One upright piece carries a robot's whole arm: it joins the shoulder drive to the turning plate 147 mm below the shoulder axis, and takes 784 Nm lastingly and 1,147 Nm at peak about that axis. With x to the rear and z from the drive's seating face, the drive has a 164 mm pilot, sixteen M6 screws on 178 and a 6 mm dowel straight below the axis, and the arm turns past at z = 22. At z = 10 the plate sends up M8 screws at x = -55, -31, 9 and 81, and a mast bracket at x = 102 has M6 screws 50 and 72 above and below the axis; two gussets bolt on with M8 at x = 24 and 66, 12 and 34 above the plate, an 11 mm lead crosses at x = 45, 32 above it, from a grommet in the plate at x = 45, z = 30, whose flange is 25 across and 2 high, and 30 are made a year.

The shoulder's moment has to go from a ring of screws into a row of screws at the foot. I mill the cheek from 20 mm 7075 plate, which leaves 2 mm to the moving arm.

At peak, 1,147 Nm over the 136 mm between the outer foot screws pulls about 8.4 kN. That is well under the 16 kN or so to which a grade 8.8 M8 is tightened, and the threads are 18 deep. Round the 164 bore the plate keeps a band 20 mm wide.

The ring's pilot already centres the drive, so the dowel's hole is a short radial slot: it sets the angle and can't fight the pilot. The rear edge is straight, for the mast bracket. The lead's opening is 22 wide and open at the foot, so the cheek can be set over a lead that is already laid.

The model, in FreeCAD:

```python
"""Turret cheek."""

import math
import FreeCAD as App
import Part
from FreeCAD import Vector

AXLE_HEIGHT = 160
HULL_TOP = 203
DECK = 12
DECK_TOP = AXLE_HEIGHT + HULL_TOP + DECK
HEAVY = {"ring_pcd": 178, "ring_m": 6, "ring_count": 16, "seat": 164, "dowel": 6}
BIG = {"front": 22}
CLOCK = {"shoulder": -90}  # where each joint's plug and dowel point, on its seat
TURRET_Y = -200
TURRET_BASE = 18
TURRET_Z = DECK_TOP - DECK + BIG["front"]
GUSSETS_Y = (-21, 21)
GUSSET_BACK_SCREWS = (12, 34)
SHOULDER = (-8, -245, 550)
CHEEK, CHEEK_R, CHEEK_SCREWS, MAST_PLATE_SCREWS = 20, 102, (-100, -76, -36, 36), (-72, -50, 50, 72)
CHEEK_FOOT = TURRET_Z + TURRET_BASE - SHOULDER[2]
PITCH = {6: 1, 8: 1.25}
CLEAR = {8: 9}


def polar(r, angle, at=(0, 0)):
    return (at[0] + r * math.cos(math.radians(angle)), at[1] + r * math.sin(math.radians(angle)))


def circle_of(pcd, count, start=0, at=(0, 0)):
    return [polar(pcd / 2, start + k * 360 / count, at) for k in range(count)]


def ring_holes(j, at=(0, 0), clock=0):
    return circle_of(j["ring_pcd"], j["ring_count"], clock + 180 / j["ring_count"], at)


def wrap(*circles):
    """The outline that a band takes round circles (x, y, r), listed anticlockwise."""
    pairs = list(zip(circles, circles[1:] + circles[:1]))
    out = [math.degrees(math.atan2(b[1] - a[1], b[0] - a[0]) - math.acos((a[2] - b[2]) / math.dist(a[:2], b[:2]))) for a, b in pairs]
    edges = []
    for (a, b), before, after in zip(pairs, out[-1:] + out, out):
        sweep = (after - before) % 360
        edges.append(Part.Arc(*[Vector(*polar(a[2], before + sweep * k / 2, a), 0) for k in range(3)]).toShape())
        edges.append(Part.LineSegment(Vector(*polar(a[2], after, a), 0), Vector(*polar(b[2], after, b), 0)).toShape())
    return Part.Face(Part.Wire(edges))


def oblong(width, height, radius, at=(0, 0)):
    x, y = width / 2 - radius, height / 2 - radius
    return wrap(*[(at[0] + i * x, at[1] + k * y, radius) for i, k in ((-1, -1), (1, -1), (1, 1), (-1, 1))])


def turned(*corners):
    """Revolves a section given as corners (diameter, z)."""
    points = [Vector(d / 2, 0, z) for d, z in corners]
    section = Part.Face(Part.makePolygon(points + points[:1]))
    return section.revolve(Vector(0, 0, 0), Vector(0, 0, 1), 360)


def tapped(point, inward, m, depth):
    """A blind thread from point; the tap drill goes three pitches further."""
    core = round(m - PITCH[m], 1)
    floor = depth + 3 * PITCH[m]
    thread = turned((0, 0), (m, 0), (m, depth), (core, depth), (core, floor), (0, floor + 0.182 * core))
    thread.Placement = App.Placement(point, App.Rotation(Vector(0, 0, 1), inward))
    return thread


SHOULDER_AHEAD = TURRET_Y - SHOULDER[1]
TURRET_CABLE_Z = 32
GUSSET_BACKS = [(SHOULDER_AHEAD + y, CHEEK_FOOT + z) for y in GUSSETS_Y for z in GUSSET_BACK_SCREWS]
UP = Vector(0, 0, CHEEK)

# z = 0 carries the shoulder's ring; x runs to the rear
part = wrap((0, 0, CHEEK_R), (-66, CHEEK_FOOT + 3, 3), (CHEEK_R - 3, CHEEK_FOOT + 3, 3), (CHEEK_R - 6, CHEEK_R - 8, 6)).extrude(UP)

# Where the joint's fixed ring sits: its pilot bore, its threads and the hole for its dowel
seat = HEAVY["seat"]
cuts = [turned((0, 0), (seat + 1, 0), (seat, 0.5), (seat, CHEEK), (0, CHEEK))]
cuts += [Part.makeCylinder(HEAVY["ring_m"] / 2, CHEEK, Vector(x, y, 0)) for x, y in ring_holes(HEAVY, clock=CLOCK["shoulder"])]
cuts.append(wrap(*[(*polar(HEAVY["ring_pcd"] / 2 + s, CLOCK["shoulder"]), HEAVY["dowel"] / 2 + 0.05) for s in (-0.5, 0.5)]).extrude(UP))  # the dowel only clocks the ring: its hole is a radial slot

cuts += [Part.makeCylinder(CLEAR[8] / 2, CHEEK, Vector(x, y, 0)) for x, y in GUSSET_BACKS]
cuts.append(wrap((SHOULDER_AHEAD, CHEEK_FOOT + TURRET_CABLE_Z, 11), (SHOULDER_AHEAD, CHEEK_FOOT - 11, 11)).extrude(UP))  # the arm's lead
cuts.append(oblong(30, 20, 6, (SHOULDER_AHEAD, CHEEK_FOOT - 7)).extrude(UP))  # room for the grommet's flange
cuts += [tapped(Vector(y + SHOULDER_AHEAD, CHEEK_FOOT, CHEEK / 2), Vector(0, 1, 0), 8, 18) for y in CHEEK_SCREWS]
cuts += [tapped(Vector(CHEEK_R, y, CHEEK / 2), Vector(-1, 0, 0), 6, 15) for y in MAST_PLATE_SCREWS]

for tool in cuts:
    part = part.cut(tool)

result = part.removeSplitter()
Part.show(result)
```
